Please design the lever that keeps a lifting table level from side to side. A 30 mm steel shaft crosses under the table in bearings. Near each end it carries one lever, and an upright link joins each lever to the lifted frame. If one side tries to lead, the shaft must twist.

The link's lower ball has a 10 mm bore, is 14 mm wide and sits beside the lever, 80 mm from the shaft's axis. Its middle plane is 14 mm from the lever's. The table rises by 25 mm, half of it to each side of the lever's level position. Both levers must point the same way.

A pack of 2158 N, 100 mm off centre, tips the table with 216 N·m. The links are 582 mm apart, so each carries 216 / 0.582 = 371 N, up or down. Make 80 a year.

Play and twist matter more here than strength. The lever is laser-cut from 10 mm S355 and welded to the shaft, because a key or clamp could work loose under a load that changes direction.

The bore is 30.2 mm. That lets the lever slide over the 30 mm shaft and be turned into line with the other one before welding. The hub is 52 mm across, which leaves 10.9 mm of steel round the bore.

At 80 mm the lever swings only 9° to each side of level, since sin 9° = 12.5 / 80. The link's foot then moves about 1 mm sideways, so the link stays nearly upright. The eye is 30 mm across with a 10 mm hole, the same as the ball's bore, because any play at this pin lets one side lead. The laser alone would leave this hole slightly tapered and a tenth or so off size, so it is cut at 9 mm, then drilled and reamed to 10 H7.

Straight flanks join hub and eye. At the hub's edge the lever is 45 mm deep and bends with 371 × 54 / (10 × 45² / 6) = 6 N/mm².

The model, in OpenSCAD:

```openscad
// Torsion lever.

$fn = 96;

ROD_END_D = 10; // bore in the ball (H7)
TORSION_D = 30;
LEVER_L = 80;
LEVER_T = 10;
LEVER_HUB = 52;
LEVER_EYE = 30;
LEVER_BORE = TORSION_D + 0.2;

module lever() {
    linear_extrude(height = LEVER_T, center = true)
        difference() {
            hull() {
                circle(d = LEVER_HUB);
                translate([LEVER_L, 0]) circle(d = LEVER_EYE);
            }
            circle(d = LEVER_BORE);
            translate([LEVER_L, 0]) circle(d = ROD_END_D);
        }
}

lever();
```
